This is the housing of a small hand valve that shuts the air to one finger of a therapy glove. It hangs in its line between two silicone hoses, 7 mm outside and 4 mm inside, which push on from opposite sides.

Origin: where the air path crosses the valve's turning axis, z toward the handle. The turning plug is soft, greased LDPE. Its taper is 8.15 mm in diameter at z 0, widens upward by 1 degree a side and ends at z −2.8. The plug should sit 0.15 mm tight, as this alone seals. Its collar comes down to z 7.15 and the handle's underside is at z 8.8. Below the taper it has a sprung foot, 5.4 mm in diameter, with a 6.2 mm bead whose shoulder is at z −5.65. The foot must snap in and stay.

Air: −80 to +140 kPa, through the plug's 2.5 mm bore. 100,000 a year.

The plug fixes the inside. The seat is 8 mm at the air path with the same 1-degree taper, which also draws the core. It is gauged to ±0.05 mm, since tightness is the only seal.

The top is at z 7 and the underside at −5.5, which gives the collar and the bead 0.15 mm of end play each. A 1.2 mm floor has a 5.6 mm hole, widened on the inside as a lead-in: the 6.2 mm bead closes up to pass and springs out below.

The body is 11 mm in diameter, leaving 1.5 mm of wall round the seat at the air path and about 1.3 mm near the top. Two barbs in line make it 25 mm long. Their 5 mm shanks stretch the hose by a quarter, 5.8 mm ridges hold it, and 6 mm bosses stop it. The bore is 2.5 mm to match the plug.

PP is tough enough for the tight plug and unharmed by grease. Injection moulding parts it through the barbs, with a side pin for each half of the bore.

The model, in OpenSCAD:

```openscad
// Valve body.

$fn = 96;

DRAFT = 1;
LEAD_IN = 0.3;
BARB_L = 6.5;
BARB_D = 5;
BARB_RISE = 0.4;
BARB_CONE = 2.5;
BARB_LIP = 0.8;
AIR_BORE = 2.5;
VALVE_D = 11;
VALVE_BOTTOM = -5.5;
VALVE_TOP = 7;
VALVE_BOSS_D = 6;
VALVE_BOSS = 6;
COCK_D = 8;
COCK_TAPER = 1;
VALVE_FLOOR = 1.2;
FOOT_D = 5.4;
FOOT_PLAY = 0.1;
BEAD = 0.4;
eps = 0.01;

// [radius, y] from a barb's root to its tip.
function barb_profile(root) =
    let (r = BARB_D / 2)
    [
        [r, root],
        [r, root + BARB_L - BARB_CONE - 0.2],
        [r + BARB_RISE, root + BARB_L - BARB_CONE],
        [AIR_BORE / 2 + BARB_LIP, root + BARB_L]
    ];

function cock_r(z) = COCK_D / 2 + z * tan(COCK_TAPER);

function valve_r(z) = VALVE_D / 2 - abs(z) * tan(DRAFT);

module cock_seat() {
    floor_z = VALVE_BOTTOM + VALVE_FLOOR;
    hole = FOOT_D / 2 + FOOT_PLAY;
    rotate_extrude()
        polygon([
            [0, VALVE_BOTTOM - eps],
            [hole, VALVE_BOTTOM - eps],
            [hole, floor_z - 2 * LEAD_IN],
            [hole + BEAD, floor_z],
            [cock_r(floor_z), floor_z],
            [cock_r(VALVE_TOP - LEAD_IN), VALVE_TOP - LEAD_IN],
            [cock_r(VALVE_TOP) + LEAD_IN, VALVE_TOP],
            [cock_r(VALVE_TOP) + LEAD_IN, VALVE_TOP + eps],
            [0, VALVE_TOP + eps]
        ]);
}

module shell() {
    rotate_extrude()
        polygon([
            [0, VALVE_BOTTOM],
            [valve_r(VALVE_BOTTOM), VALVE_BOTTOM],
            [valve_r(0), 0],
            [valve_r(VALVE_TOP), VALVE_TOP],
            [0, VALVE_TOP]
        ]);
}

module barbs() {
    rotate([90, 0, 0])
        rotate_extrude()
            for (side = [0, 1])
                mirror([0, side])
                    polygon(concat(
                        [
                            [0, 0],
                            [VALVE_BOSS_D / 2, 0],
                            [VALVE_BOSS_D / 2, VALVE_BOSS - 0.1]
                        ],
                        barb_profile(VALVE_BOSS),
                        [[0, VALVE_BOSS + BARB_L + 0.05]]
                    ));
}

difference() {
    union() {
        shell();
        barbs();
    }
    cock_seat();
    rotate([90, 0, 0])
        cylinder(d = AIR_BORE, h = 4 * VALVE_BOSS + 2 * BARB_L, center = true);
}
```
